The floor of a glue robot's base carries about 2 kg of electronics and lets in cooling air for a 60 mm fan at the rear; 300 are made a year. Measure from the centre line and forward from the rear panel's inner face. The side members' webs stand at ±315 up to 460 forward; beyond that, console cheeks stand at ±341 and an apron closes the front at 508. The floor hangs under the side members' ledges, which reach in to ±273, by M4 screws at ±300 (80, 180, 280 and 380 forward), and M8 foot studs pass through at ±285 (35 and 425). The rear panel's M3 screws sit at ±70 and ±210, 18 above the underside. Four motor drivers, two terminal strips, a relay and a supply plate are held by M3 screws, all fitted from above. A controller board needs six M3 posts, and five earth leads need M4 studs.

The electronics go in from above, where nobody can hold a nut underneath, so the sheet itself must take the threads. I choose DC01 steel 3.42 mm thick: nearly seven turns of M3. It is laser cut, and its threads are masked when it is powder coated, as is a 10 mm circle round each earth stud's hole, so that the lugs lie on bare steel. Board posts and earth studs are pressed in.

The floor is 629 mm wide between the webs, 0.5 mm clear on each side, and widens to 681 mm in front of them to fill the console. One lip, 24 mm high, is bent up at the rear for the panel's screws.

Air enters through 25 slots of 30 x 4 mm near the front, so it crosses the electronics on its way to the fan. They open 2,900 mm², more than the 2,830 mm² of a full 60 mm circle. The middle of the row is 458 forward, so the nearest slots end 7 mm from the centres of the front board posts. A pressed-in M3 post needs about 6 mm from centre to edge, or the steel bulges and the post comes loose; with the row 3 mm further back, three slots would end 4 mm from those centres and leave only 1.9 mm of steel beside the holes. Four 11 mm holes clear the screw heads under the power supply.

The model, in build123d:

```python
"""Tray. x counts from the centre line; y runs rearward, with the rear panel's inner face at y = 210; the underside is at z = 20."""

from build123d import *

CLEAR = {3: 3.4, 4: 4.5, 5: 5.5, 6: 6.6, 8: 9.0}
CLINCH_D = 4.2  # holes for the board's pressed-in M3 posts
PANEL_T = 1.52
TRAY_T = 3.42
BASE_X, BASE_FRONT, BASE_REAR = 341, -250, 210
BASE_Z = 20
CROSS_L = 629
CROSS_Y = (-186, -43, 100)
TRAY_Z = BASE_Z + TRAY_T
TRAY_SCREW_X, TRAY_SCREW_Y = 300, (-170, -70, 30, 130)
TRAY_LIP, TRAY_LIP_X = 24, 265
FOOT_X, FOOT_Y = 285, (-215, 175)
LIP_SCREWS = [(x, 38) for x in (-210, -70, 70, 210)]
APRON_Y = -300
DRIVER_X, DRIVER_Y, DRIVER_HOLES = 61, (0, 138), 56
DRIVERS = {"Z": (-DRIVER_X, DRIVER_Y[0]), "Y1": (-DRIVER_X, DRIVER_Y[1]), "Y2": (DRIVER_X, DRIVER_Y[1]), "X": (DRIVER_X, DRIVER_Y[0])}
SUPPLY_AT = (200, -100)
SUPPLY_HOLES = (25, 75)
SUPPLY_HEAD_D = 11
SUPPLY_EARS = [(x, y) for x in (-83, 64) for y in (-40, 10)]
STRIP_AT = [(65, -98), (-81, -98)]
STRIP_HOLES = 33
RELAY_AT, RELAY_HOLES = (-8, -98), 26
TRAY_EARTHS = [(245, 142), *((224 + 13 * k, 40) for k in range(4))]  # a stud for the mains earth, and one for each bonding lead
BOARD_AT = (0, CROSS_Y[0])
BOARD_HOLES = [(x, y) for x in (-89, 0, 89) for y in (-40, 40)]


def row(pitch, count):
    return [(k - (count - 1) / 2) * pitch for k in range(count)]


def corners(x, y, about=(0, 0)):
    return [(about[0] + a * x, about[1] + b * y) for a in (-1, 1) for b in (-1, 1)]


def pair(x, y, about=(0, 0)):
    return [(about[0] + s * x, about[1] + s * y) for s in (-1, 1)]


def on(side, level, points):
    """Places on the face that looks toward side ("+x" ... "-z") at that level; points give the other two coordinates."""
    k = "xyz".index(side[1])
    normal = [(i == k) * (1 if side[0] == "+" else -1) for i in range(3)]
    return [Plane((*p[:k], level, *p[k:]), (0, 1, 0) if k == 0 else (1, 0, 0), normal).location for p in points]


def block(x, y, z, mode=Mode.ADD):
    """A box between pairs of limits; a single number is a width about zero."""
    spans = [sorted(v) if isinstance(v, tuple) else (-v / 2, v / 2) for v in (x, y, z)]
    with Locations(tuple(low for low, _ in spans)):
        Box(*(high - low for low, high in spans), align=Align.MIN, mode=mode)


def rod(d, z0, z1, places=((0, 0),), mode=Mode.ADD):
    with Locations(*places), Locations((0, 0, (z0 + z1) / 2)):
        Cylinder(d / 2, abs(z1 - z0), mode=mode)


def drill(places, d, depth):
    rod(d, -depth, 0, places, Mode.SUBTRACT)


def slot(length, width, depth, places, angle=0):
    with BuildSketch(mode=Mode.PRIVATE) as outline:
        SlotCenterToCenter(length, width, rotation=angle)
    solid = extrude(outline.sketch, -depth, mode=Mode.PRIVATE)
    with Locations(*places):
        add(solid, mode=Mode.SUBTRACT)


def drawn(face, axis, start, end, mode=Mode.ADD):
    """A section, given in the other two coordinates, extruded along an axis."""
    plane = {"x": Plane.YZ.offset(start), "y": Plane.XZ.offset(-start), "z": Plane.XY.offset(start)}[axis]
    extrude(plane * face, end - start, dir=tuple(float(axis == a) for a in "xyz"), mode=mode)


def folded(outside, t):
    """The section of a sheet whose outside turns left through these points."""
    points = [Vector(*p) for p in outside]
    left = [Vector(0, 0, 1).cross(b - a).normalized() for a, b in zip(points, points[1:])]
    inside = [p + (a + b) * (t / (1 + a.dot(b))) for p, a, b in zip(points, [left[0], *left], [*left, left[-1]])]
    with BuildSketch(mode=Mode.PRIVATE) as face:
        Polygon(*points, *reversed(inside), align=None)
        for bends, radius in ((points[1:-1], 2 * t), (inside[1:-1], t)):
            fillet([v for v in face.vertices() if any((Vector(v) - p).length < 1e-3 for p in bends)], radius)
    return face.sketch


def tray_threads():
    """For drivers, terminal strips and relay."""
    feet = [*((DRIVER_HOLES, at) for at in DRIVERS.values()), *((STRIP_HOLES, at) for at in STRIP_AT), (RELAY_HOLES, RELAY_AT)]
    return [p for x, at in feet for p in pair(x, 0, at)]


def supply_ears():
    return [(SUPPLY_AT[0] + x, SUPPLY_AT[1] + y) for x, y in SUPPLY_EARS]


def board_posts():
    return [(BOARD_AT[0] + x, BOARD_AT[1] + y) for x, y in BOARD_HOLES]


front = APRON_Y + PANEL_T + 0.5
with BuildPart() as tray:
    drawn(folded([(front, BASE_Z), (BASE_REAR, BASE_Z), (BASE_REAR, BASE_Z + TRAY_LIP)], TRAY_T), "x", -TRAY_LIP_X, TRAY_LIP_X)
    block(CROSS_L, (front, BASE_REAR - 3 * TRAY_T), (BASE_Z, TRAY_Z))
    block(2 * BASE_X - 1, (front, BASE_FRONT - 0.5), (BASE_Z, TRAY_Z))
    drill(on("+z", TRAY_Z, [(s * TRAY_SCREW_X, y) for s in (-1, 1) for y in TRAY_SCREW_Y]), CLEAR[4], TRAY_T)
    drill(on("+z", TRAY_Z, corners(*SUPPLY_HOLES, SUPPLY_AT)), SUPPLY_HEAD_D, TRAY_T)
    drill(on("+z", TRAY_Z, [(s * FOOT_X, y) for s in (-1, 1) for y in FOOT_Y]), CLEAR[8], TRAY_T)
    drill(on("+z", TRAY_Z, tray_threads() + supply_ears()) + on("+y", BASE_REAR, LIP_SCREWS), 3, TRAY_T)
    drill(on("+z", TRAY_Z, TRAY_EARTHS), 4, TRAY_T)
    drill(on("+z", TRAY_Z, board_posts()), CLINCH_D, TRAY_T)
    slot(26, 4, TRAY_T, on("+z", TRAY_Z, [(x, -248) for x in row(10, 25)]), 90)  # air inlet; it ends 7 from the centres of the front board posts

result = tray.part
```
